Needed 30,000 times a year, this part seals the hand-removed filter cover of a vacuum ejector to the flat face of its aluminium body. It lies in a groove in the cover, 1 mm deep and 1.1 mm wide, whose inner wall measures 11.7 x 24.7 mm with 3.85 mm corner radii; the body's chamber mouth, on the same centre, is 12 x 25 mm with 4 mm radii. The cover is drawn in until it touches the body. In normal work the chamber is under vacuum, nearly 0.1 MPa inward, while blow-off air can press outward with up to 0.25 MPa; the part must stay in the cover when the filter is changed, in dry, oil-free air at 5 to 50 °C.

The cover stops against the body, so the groove's depth alone sets the squeeze. A ring 1.2 mm thick in a 1 mm groove is squeezed by 0.2 mm, or 17 %, however hard the cover is tightened.

Rubber keeps its volume, so the ring must be narrower than its groove. At 0.8 mm wide its section is 0.8 x 1.2 = 0.96 mm² in a groove of 1.1 mm². A ring as wide as the groove would need 1.32 mm² and hold the cover off the body.

The ring is 0.2 mm a side smaller than the groove's inner wall: 11.3 x 24.3 mm inside with 3.65 mm corner radii, and 0.8 mm wide. Moulded rubber of this size varies by about 0.1 mm a side, so with only 0.03 mm a side, a stretch of 0.3 %, many rings would lie loose and could drop out when the cover comes off. Stretched by 1.9 %, the ring hugs the wall and stays in; one moulded 0.1 mm a side too large is still stretched by about 1 %. The wall also backs it when vacuum pulls it inward. The free space lies outside it. More than 0.6 mm of its width bears on the body beyond the chamber's mouth.

It is moulded in NBR to the rounded-rectangle shape, so it lies in the corners without being forced.

The model, in CadQuery:

```python
"""Cover gasket."""

import cadquery as cq

CHAMBER_W = 12
CHAMBER_H = 25
CHAMBER_R = 4
RIM_GASKET_T = 1.2


def chamber_outline(margin):
    return (
        cq.Workplane("YZ")
        .rect(CHAMBER_W + 2 * margin, CHAMBER_H + 2 * margin)
        .extrude(RIM_GASKET_T)
        .edges("|X")
        .fillet(CHAMBER_R + margin)
    )


# 0.2 a side smaller than the groove's inner wall, so that it grips the cover
gasket = chamber_outline(0.45).cut(chamber_outline(-0.35))

result = gasket
```
